- Closes the lamp opening at the tip of a drone's motor pod, and lets the status light be seen from the ground.
- Neighbours: two painted aluminium castings, one above the other, form a hood 42 mm wide and 22 mm high outside. Its opening is 37 mm wide at mid-height, 36.1 mm at top and bottom, and 17 mm high. The end faces lean back by up to 0.4 mm, and the hood's upright edges are rounded to 2 mm, which leaves its end flat over 38 mm of the width.
- The castings stand 1 mm apart at mid-height, with foam tape between them, and the lens crosses this joint.
- The lamp sits on a circuit board inside.
- IP64, sun, farm chemicals, 0 to 45 °C; knocks in a van, since the tip is among the outermost points of the folded machine.
- 18,000 a year.

This window takes knocks, so it is polycarbonate, in white to spread the light of a small lamp over the whole face. Bare, it would miss a need: the sun yellows polycarbonate, and the solvents in some sprays craze it until it can crack and leak. So the grade is UV-stabilised, and a hard coat, as on car headlamps, covers the front and its sloping edge. It is sprayed on from the front, with the lens held by its spigot. The bonded rim behind stays uncoated, so that the adhesive grips the polycarbonate itself.

The face is 40 x 21 mm and 2 mm thick. It stays inside the hood's outline, and overlaps the opening by 1.5 mm at the sides and 2 mm above and below. That rim is the bond. At the sides only its inner 0.5 mm meets the flat of the castings. Adhesive also fills the wedge where they lean back and round off, up to 0.6 mm deep, and seals across their joint, which a clipped lens would leave open.

Behind the face a spigot, 36 x 16.8 mm and 3 mm deep, centres the lens while the adhesive sets. It has to pass the narrow top and bottom of the opening, and that fixes its width. It is hollow, with walls of about 1.5 mm, so the moulding has no thick middle to sink. The face's edge slopes by 15°, so there is less of a corner to catch. It needs no slides: the tool opens straight.

CAD program (CadQuery, mm):

```python
"""Lamp lens, of white UV-stabilised polycarbonate with a hard coat over the front and its sloping edge."""

import cadquery as cq

DRAFT = 1
POD_WALL = 2.5
LAMP_W = 42
LAMP_H = 22


def rounded_rect(width, height, radius):
    return cq.Sketch().rect(width, height).vertices().fillet(radius)


front = (
    cq.Workplane("XY")
    .placeSketch(rounded_rect(LAMP_W - 2, LAMP_H - 1, 2))
    .extrude(2, taper=15)
)
skirt = (
    cq.Workplane("XY")
    .placeSketch(rounded_rect(LAMP_W - 2 * POD_WALL - 1, LAMP_H - 2 * POD_WALL - 0.2, 2))
    .extrude(3, taper=DRAFT)
    .mirror("XY")
)
recess = (
    cq.Workplane("XY", origin=(0, 0, -3))
    .placeSketch(rounded_rect(LAMP_W - 2 * POD_WALL - 4, LAMP_H - 2 * POD_WALL - 3.2, 1))
    .extrude(3, taper=DRAFT)
)

result = front.union(skirt).cut(recess)
```
